One side of a hinge fork, which also holds the plunger that locks a wheeled guide robot's cane at its set angle.

Datum: inner face towards the cane x = 0, mounting surface z = 0, cane axis y = 0, y rearward; mm.

- Pivot: M6 bolt at y 10, z 17, with 18 diameter washers on both faces.
- Plunger: M10 × 1 body with a lock nut 16 across flats, at y 20.9, z 57.6.
- Two M6 bolts hold it down at x 11.4, y ±24.
- The surrounding deck opening ends at x 22.9 and, forward, at y −32.5.
- The plunger's pin takes up to 210 N in the plane of the inner face; the pivot takes the reaction.
- Distance from pivot to plunger matters, since it sets the lock's fit.
- Dry indoor use, one a year.

Pivot and plunger must keep their distance, so both sit in one upright leg, and all holes are drilled in one jig after bending. The piece is 3 mm aluminium 5052-H32, cut by laser and bent once.

The foot reaches to x = 21.4 mm, inside the deck opening, and is 62 mm long for its two bolts. The leg has the same length. The lock's couple, 210 N × 42 mm = 8.8 N m, bends it in its own plane: 8,800 / (3 × 62² / 6) = 4.6 MPa.

The leg rises to 68 mm, which leaves about 5 mm of metal round the plunger's thread. A 3 mm sheet holds only three turns of M10 × 1, so the lock nut secures the body. The upper front corner carries nothing and is cut off by 44 mm. Corners have 6 mm radii, because hands reach for the knob here.

The part in CadQuery (millimetres):

```python
"""Index bracket. The fork's left side, which rises to carry the plunger."""

import math
import cadquery as cq

BRACKET_T = 3
CLEAR = {2: 2.4, 3: 3.4, 4: 4.5, 6: 6.6}  # clearance holes, by thread
WASHER_T = {3: 0.8, 4: 1, 6: 1.6}
CASTOR_HOLES = 48
TAIL_PLATE_L = 62
PIVOT_Y, PIVOT_Z, PIVOT_HOLE = 10, 17, 6.2  # behind the axis, so that the upright cane leans on its stop
CANE_RAKE = 10
SOCKET_W = 22
CANE_BRACKET_END = 34
CANE_BRACKET_R = 6
CANE_BRACKET_X = SOCKET_W / 2 + WASHER_T[6]
PLUNGER_D = 10
INDEX_R = 42
INDEX_ANGLE = 15
INDEX_HOLES = [(PIVOT_Y + INDEX_R * math.sin(math.radians(a)), PIVOT_Z + INDEX_R * math.cos(math.radians(a))) for a in (INDEX_ANGLE, INDEX_ANGLE - CANE_RAKE)]
PLUNGER_Y, PLUNGER_Z = INDEX_HOLES[0]
INDEX_BRACKET_H, INDEX_BRACKET_SLOPE = 68, 44  # its upper front corner is cut off


def fork_side(height):
    """One side of the hinge's fork: its foot lies on z = 0 and its leg's inner face on x = 0."""
    t, foot = BRACKET_T, CANE_BRACKET_END - CANE_BRACKET_X
    return (
        cq.Workplane("XZ")
        .moveTo(foot, 0)
        .lineTo(2 * t, 0)
        .tangentArcPoint((0, 2 * t), relative=False)
        .lineTo(0, height)
        .lineTo(t, height)
        .lineTo(t, 2 * t)
        .tangentArcPoint((2 * t, t), relative=False)
        .lineTo(foot, t)
        .close()
        .extrude(TAIL_PLATE_L / 2, both=True)
        .edges("|Z")
        .edges(">X")
        .fillet(CANE_BRACKET_R)
        .copyWorkplane(cq.Workplane("XY", origin=(CASTOR_HOLES / 2 - CANE_BRACKET_X, 0, t)))
        .rarray(1, CASTOR_HOLES, 1, 2)
        .hole(CLEAR[6])
    )


holes = (
    cq.Workplane("YZ")
    .moveTo(PIVOT_Y, PIVOT_Z)
    .circle(PIVOT_HOLE / 2)
    .moveTo(PLUNGER_Y, PLUNGER_Z)
    .circle(PLUNGER_D / 2)  # M10 x 1
    .extrude(BRACKET_T)
)

bracket = (
    fork_side(INDEX_BRACKET_H)
    .edges("|X")
    .edges(">Z")
    .edges("<Y")
    .chamfer(INDEX_BRACKET_SLOPE)
    .edges("|X")
    .filter(lambda e: e.Center().z > PIVOT_Z)
    .fillet(CANE_BRACKET_R)
    .cut(holes)
)

result = bracket
```
